A hoist motor has an aluminium shell with open cooling grooves, through which a fan blows air, dust and at times water. At both ends of the shell a seal must keep these out of the motor. One seal meets the housing, the other the end shield, and both should be the same piece: 4,000 a year.

Each end face has a recess 116 mm across and 0.4 mm deep, concentric with the 96 mm bore. Outside it the metal faces must touch, since they earth the motor.

The shell is 112 mm wide and 115 high, its sides bowed by 1 mm, its top and bottom by 2. Each of its four sides has five grooves 4.6 mm wide, at 0, 16 and 32 mm from its middle, cut down to a 102 mm circle. They must stay open.

Seen from the fan, a channel for the brake's leads lies 153 degrees anticlockwise from the right. It is 6 mm wide and runs from the bore to a radius of 55.5 mm.

The seal has to be squeezed, yet must not hold the metal faces apart. The recess settles its thickness: 0.5 mm of rubber in a depth of 0.4 mm is squeezed by a fifth when the faces meet. I cut it from NBR sheet on a steel-rule die.

A plain ring out to the recess's edge would lie across the twenty grooves and close them to the fan's air. Between the bore and the bottom of the grooves 3 mm remain, and this narrow land does the sealing. So the seal is a band from 97 to 102 mm across, which needs no notches for the grooves.

A 6 mm notch, open to the bore, lets the brake's leads through; 2 mm of rubber run round its end. They pass between two grooves, and stop 0.5 mm short of the recess's edge, which leaves the squeezed rubber room to spread.

A broader seal, out to a 115 mm circle and notched at each groove, would not let the metal faces meet. Rubber keeps its volume: squeezed by a fifth, the 2,500 mm² of such a seal need some 630 mm² more. The gap at its outer edge gives at most 180, and the rest would have to fill most of the 540 mm² that the notches leave open. So it would either hold the faces apart, and with them the earth, or choke the grooves. Squeezed, the band grows only 0.6 mm wider. Half of that goes inward, where 0.5 mm are free up to the bore's edge; the other half enters the grooves by 0.3 mm, and they are at least 5 mm deep.

The part in CadQuery (millimetres):

```python
"""Motor gasket. In the recess at each end of the shell, where it is squeezed by a fifth."""

import cadquery as cq

SHELL_CORE_D = 102  # across the bottom of the shell's grooves, where the band ends
MOTOR_GASKET_T = 0.5  # in a recess 116 across and 0.4 deep, outside which the shell is clamped bare on housing and end shield, which earths it
STATOR_D, GASKET_ROOM = 96, 0.5  # the band starts that far outside the bore, so that it can spread inward
LEADS_RIM = 2  # the rubber round the leads' channel
LEADS_ANGLE, LEADS_RADIUS, LEADS_HOLE = 153, 52.5, 6  # the brake's leads are pushed straight through end shield, a channel of the shell and housing


def leads_channel(rim=0):
    """The channel for the brake's leads, or that with a rim of rubber round it."""
    return (
        cq.Workplane("XY")
        .slot2D(3 * LEADS_HOLE + 2 * rim, LEADS_HOLE + 2 * rim)
        .extrude(MOTOR_GASKET_T)
        .translate((LEADS_RADIUS - LEADS_HOLE, 0, 0))
        .rotate((0, 0, 0), (0, 0, 1), LEADS_ANGLE)
    )


# the band lies on the land between the bore and the bottom of the grooves
disc = cq.Workplane("XY").circle(SHELL_CORE_D / 2).extrude(MOTOR_GASKET_T)
bore = cq.Workplane("XY").circle(STATOR_D / 2 + GASKET_ROOM).extrude(MOTOR_GASKET_T)

result = disc.union(leads_channel(LEADS_RIM)).cut(bore).cut(leads_channel())
```
